- Stops a robot joint's motor when the power fails, by rising into the path of a star wheel's arms.
- Datum: the face of the aluminium end shield, z upward.
- Guide: a 4.0 mm hole through the shield, 8.5 mm deep in large joints and 6.5 mm in small ones, then a 4.3 mm hole below it.
- Star wheel: arms from z 3.6 to 5.1. An arm strikes with about 700 N.
- Stroke: 3 mm. When released, everything must stay below the arms.
- A spring, 3.8 mm across and 7 mm long when pressed in, stands on z -17.5 and lifts with at least 0.28 N.
- A solenoid's 1.5 mm rod pushes down from above. Its plunger, 1.3 g with the rod, has no spring of its own, so the pin lifts it too.
- It works in any position, dry. One kind for all joints: 18,000 a year.

A light spring has to lift the pin at once in any position, so it must be small and smooth. It is turned from stainless 420, hardened to 48 HRC and tumbled. It weighs about 1.8 g, or 3.1 g with the plunger that it lifts, and the spring's 0.28 N is some 9 times that.

The shank is 3.9 mm, loose enough for the 4 mm hole, and 11 mm long. Raised, it still reaches 7.5 mm below the shield's face and fills nearly all of the deeper guide. Lowered, it ends at z -10.5, where the pressed spring needs it.

A head, 7 mm across and 2.5 mm high, takes the blow and gives the solenoid's rod a broad target. Lowered, its top is at z 3.0, 0.6 mm under the arms. Raised, it spans z 3.5 to 6.0 and covers an arm's whole thickness.

The blow bends the shank at the shield's face with 700 × 4.35 / 5.8 = 525 MPa, which is why the steel is hardened.

The part in CadQuery (millimetres):

```python
"""Brake pin. z = 0 is the underside of its head, 0.5 above the shield's face when lowered and 3.5 when raised."""

import cadquery as cq

PIN_D = 4
PIN_L = 11
PIN_HEAD = 7
PIN_HEAD_T = 2.5

shank = PIN_D / 2 - 0.05

result = (
    cq.Workplane("XY")
    .circle(PIN_HEAD / 2)
    .extrude(PIN_HEAD_T)
    .faces(">Z")
    .edges()
    .chamfer(0.3)
    .faces("<Z")
    .workplane()
    .circle(shank)
    .extrude(PIN_L)
    .faces("<Z")
    .edges()
    .chamfer(0.3)
)
```
